- Holds a stripped copper core of 0.75 to 1.5 mm² against a contact's tail, to EN 60998-2-2. Aim for 20 N or more. The tail carries the current.
- Datum: the floor and the tail's back face.
- The tail is 4.4 mm wide, 1.2 mm thick and 16.4 mm high. On its front is a stud 0.3 mm high and 1.8 mm across, centred 14.6 mm up.
- The core comes down in front of the stud. A 1.9 mm gauge must pass when the clamp is open.
- A screwdriver comes down through a 2.8 mm hole, 4.8 to 7.6 mm behind the datum, and must hold the clamp open by itself.
- The chamber runs from 7.8 mm behind to 5.6 mm ahead, and is 8.4 mm wide. Its roof is 14.2 mm up, with a socket over the tail to 16.5 mm.
- 500,000 a year.

The chamber is narrow but tall, so the spring is an upright loop behind the tail. Its free leg comes forward over the top, and the tail passes through a window in it. The window's front sill pulls the core back against the tail, with an estimated 25 to 30 N, to be confirmed by the pull test.

That force needs a preload. The spring gives about 11 N/mm at the sill, and the cores open it 1.3 to 1.7 mm, so a spring made to its fitted shape would press with only 14 to 19 N and miss the 20 N. I therefore form the lower loop 5.7° more open than it stands when fitted, which sets the free leg 1 mm further back. The cores then bend it 2.3 to 2.7 mm, for 25 to 30 N.

The model shows this free shape, which reaches 8.1 mm behind the datum. On the tail it closes to about 7.3 mm, inside the chamber's 7.8 mm, so it goes onto the tail before the chamber goes over it.

A screwdriver wedged behind the crest pushes the leg forward. The window's rear edge then meets the spring's own tongue 2.3 mm from shut, which protects the loop from overbending: with the preload it is bent 3.3 mm, to about 1200 MPa, and the strip is rolled to 1700 MPa. Less the 0.3 mm stud, that leaves about 2.0 mm for the 1.9 mm gauge. The leg tilts as it opens and takes a little of this, so the gauge must be tried on samples.

I use stainless 301 strip, 0.55 × 7.8 mm, hard rolled. The tighter bend has an inside radius of 2.2 mm, four thicknesses. The window is 4.8 mm wide and leaves 1.5 mm of steel on each side.

The strip is pierced flat and then wrapped. When shut, the leg lies just below the stud, which locks the spring on the tail.

The model, in CadQuery:

```python
"""Clamp spring."""

from math import cos, radians, sin
import cadquery as cq

STRIP = 1.21
TAIL_WIDTH = 4.4
CLAMP_STRIP, CLAMP_WIDTH, LOOP_Z, LOOP_R, CREST_R, CLAMP_RISE = 0.55, 7.8, 3.4, 2.9, 2.5, 7.5
CLAMP_Z = 13.3
CLAMP_LEG = 7.8
FOOT_END = 11.7
TONGUE_END = 14.6
CLAMP_BITE = 0.04
CLAMP_PRELOAD = 5.7  # degrees by which the free spring's loop is more open than the fitted one's
CLAMP_TRAVEL = 2.3
CLAMP_WINDOW = (STRIP + CLAMP_STRIP + CLAMP_TRAVEL, TAIL_WIDTH + 0.4)


def polar(centre, radius, angle):
    """The point at a radius and an angle in degrees about a centre."""
    return centre[0] + radius * cos(radians(angle)), centre[1] + radius * sin(radians(angle))


def clamp_section(start):
    """The free clamp spring from a place on its foot: loop, leaning back, crest, and the leg that reaches past the tail."""
    rise = radians(CLAMP_RISE)
    back = (CLAMP_Z - CREST_R - LOOP_Z + (LOOP_R - CREST_R) * sin(rise)) / cos(rise)
    half = CLAMP_STRIP / 2
    lean = 180 + CLAMP_RISE + CLAMP_PRELOAD
    loop = (-half - LOOP_R, LOOP_Z)
    crest = polar(polar(loop, LOOP_R - CREST_R, lean), back, lean - 90)
    leg_top = polar(crest, CREST_R + half, 90 + CLAMP_PRELOAD)
    leg_under = polar(crest, CREST_R - half, 90 + CLAMP_PRELOAD)
    return (
        cq.Workplane("XZ")
        .moveTo(0, start)
        .lineTo(0, LOOP_Z)
        .threePointArc(polar(loop, LOOP_R + half, 270), polar(loop, LOOP_R + half, lean))
        .lineTo(*polar(crest, CREST_R + half, lean))
        .threePointArc(polar(crest, CREST_R + half, 135), leg_top)
        .lineTo(*polar(leg_top, CLAMP_LEG, CLAMP_PRELOAD))
        .lineTo(*polar(leg_under, CLAMP_LEG, CLAMP_PRELOAD))
        .lineTo(*leg_under)
        .threePointArc(polar(crest, CREST_R - half, 135), polar(crest, CREST_R - half, lean))
        .lineTo(*polar(loop, LOOP_R - half, lean))
        .threePointArc(polar(loop, LOOP_R - half, 270), (-CLAMP_STRIP, LOOP_Z))
        .lineTo(-CLAMP_STRIP, start)
        .close()
    )


def make_clamp_spring():
    """Strip rolled to 1700 MPa. Its tongue and the contact's tail pass through its window, whose sill kinks the core over the stud with 25 to 30 N.

    A screwdriver wedged behind the crest holds it 2 mm open, where the window's other edge stops on the tongue.
    The shape is the free one; its lower loop is more open than when fitted, to give that force.
    """
    loop_x = -CLAMP_STRIP / 2 - LOOP_R
    # placed as fitted, then turned back about the loop with the leg
    window = cq.Workplane("XY").box(*CLAMP_WINDOW, 1).translate(
        (STRIP - CLAMP_BITE - CLAMP_WINDOW[0] / 2, 0, CLAMP_Z)
    ).rotate((loop_x, 0, LOOP_Z), (loop_x, 1, LOOP_Z), -CLAMP_PRELOAD)
    tongue = (
        cq.Workplane("XY", origin=(-CLAMP_STRIP / 2, 0, FOOT_END))
        .rect(CLAMP_STRIP, TAIL_WIDTH)
        .extrude(TONGUE_END - FOOT_END)
    )
    return clamp_section(FOOT_END).extrude(CLAMP_WIDTH / 2, both=True).cut(window).union(tongue)


result = make_clamp_spring()
```
